- This cover closes the right half of a round drum over five electric drives. It comes off sideways when a drive on its side is serviced.
- Datum: the drum's axis and the rear face of the front yoke; angles from the top.
- The yoke has a round bore of 481.6 mm, which should hold the front edge. Its twelve M8 screw heads stand 8 mm out of its rear face, from 245.5 mm radius outward.
- At the top, a flat steel wing stands square to the 20 degree radius, 238.5 mm out. At the bottom, a like strip stands at 172 degrees. Both start 2 mm behind the yoke. Each has M5 threads at 74, 274, 474 and 674 mm, 17 mm past that radius.
- Rear lid: 476.8 mm across, from 704 to 714 mm, with M5 threads in its rim at 55, 100 and 165 degrees.
- The drives reach 229.5 mm from the axis, roll inside and give off heat.
- A signal lamp with an M16 stem must be visible from the side.
- 20 a year.

The cover carries only itself and a lamp, so 1.5 mm aluminium 5052 is enough, and it is light to lift off. It is laser-cut, rolled and powder coated.

The rolled part runs from 20 to 172 degrees with an inside radius of 238.5 mm, which leaves 9 mm to the drives. It ends in a flat flap at each edge, 30 mm wide at the top and 33 mm at the bottom, because the wing and the strip are flat.

The round front edge tucks 4 mm into the yoke and needs no screws there. The flaps start 2 mm behind the yoke. Their corners lie 242 mm from the axis, and would foul its bore of 240.8 mm radius.

Eleven holes of 6.6 mm over M5 screws give the rolled sheet some tolerance. Three slots of 200 by 10 mm, one high and two low, let air rise through the drum. The lamp's hole sits at 30 degrees, near the rear.

CAD program (build123d, mm):

```python
"""Right drum cover.

X points up, Y to the right as seen from the front, and Z to the rear. Z = 0 lies 66 mm in front of the yoke's rear face.
"""

from functools import cache
from math import radians, tan
from build123d import *

CLEAR = {3: 3.4, 4: 4.5, 5: 5.5, 6: 6.6, 8: 9.0, 10: 11.0, 12: 13.0}
PLATE_RIM_T = 18
RACE_W = 24
RACE_STEP = 4
YOKE_AT = PLATE_RIM_T + RACE_STEP + RACE_W
YOKE_T = 20
RAIL_AT = YOKE_AT + YOKE_T
DRUM_R, DRUM_T, DRUM_TUCK, DRUM_END = 240, 1.5, 4, 783
DRUM_AT = RAIL_AT - DRUM_TUCK
DRUM_BORE_R = DRUM_R - DRUM_T
DRUM_GAP_ANGLE, DRUM_FLAP, DRUM_SCREW_IN, DRUM_SCREWS_AT = 20, 30, 17, (140, 340, 540, 740)
SEAM_ANGLE = 172
VENT_W, VENT_L, VENT_AT, VENT_ANGLES = 10, 200, 450, (50,)
BELLY_VENT_ANGLES = (150, 162)
BEACON_ANGLE, BEACON_AT, LAMP_HOLE_D = 30, 660, 16.5
LID_AT = 770
LID_T = 10
LID_SCREW_ANGLES = (55, 100, 165)
SPINE_AT = RAIL_AT + 2


def radial(angle, r, z, across=0):
    """A place on a round wall, with Z pointing outward and X along the drum."""
    return Rot(0, 0, angle) * Plane((r, across, z), x_dir=(0, 0, 1), z_dir=(1, 0, 0)).location


SIDES = (1, -1)  # right and left


def flap_screws(r, sides=SIDES):
    """The places of the screws along the top edges of the drum, on the plane at r from the axis."""
    return [radial(side * DRUM_GAP_ANGLE, r, at, -side * DRUM_SCREW_IN) for side in sides for at in DRUM_SCREWS_AT]


def seam_screws(r, sides=SIDES):
    return [radial(side * SEAM_ANGLE, r, at, side * DRUM_SCREW_IN) for side in sides for at in DRUM_SCREWS_AT]


def lid_screws(r, sides=SIDES):
    return [radial(side * a, r, LID_AT + LID_T / 2) for side in sides for a in LID_SCREW_ANGLES]


SEAM_FLAP = DRUM_BORE_R * tan(radians(180 - SEAM_ANGLE)) - 0.5


@cache
def make_right_drum_cover():
    """Half of the drum, rolled between two flat flaps. Drawn back 13 mm, out of the yoke and past its screw heads, it lifts off sideways."""
    with BuildPart() as cover:
        with BuildSketch(Plane(Rot(0, 0, DRUM_GAP_ANGLE) * Plane.XZ.location)):
            with Locations((DRUM_BORE_R, DRUM_AT)):
                Rectangle(DRUM_T, DRUM_END - DRUM_AT, align=Align.MIN)
        revolve(axis=Axis.Z, revolution_arc=SEAM_ANGLE - DRUM_GAP_ANGLE)
        for angle, flap in ((DRUM_GAP_ANGLE, -DRUM_FLAP), (SEAM_ANGLE, SEAM_FLAP)):
            with BuildSketch(Plane(radial(angle, DRUM_BORE_R, SPINE_AT, flap / 2))):
                Rectangle(DRUM_END - SPINE_AT, abs(flap), align=(Align.MIN, Align.CENTER))
            extrude(amount=DRUM_T)
        with BuildSketch(*[Plane(radial(a, DRUM_R, VENT_AT)) for a in VENT_ANGLES + BELLY_VENT_ANGLES]):
            SlotOverall(VENT_L, VENT_W)
        extrude(amount=2 * DRUM_T, both=True, mode=Mode.SUBTRACT)
        with Locations([p for screws in (flap_screws, seam_screws, lid_screws) for p in screws(DRUM_R, SIDES[:1])]):
            Hole(CLEAR[6] / 2, 2 * DRUM_T)
        with Locations(radial(BEACON_ANGLE, DRUM_R, BEACON_AT)):
            Hole(LAMP_HOLE_D / 2, 2 * DRUM_T)
    return cover.part


result = make_right_drum_cover()
```
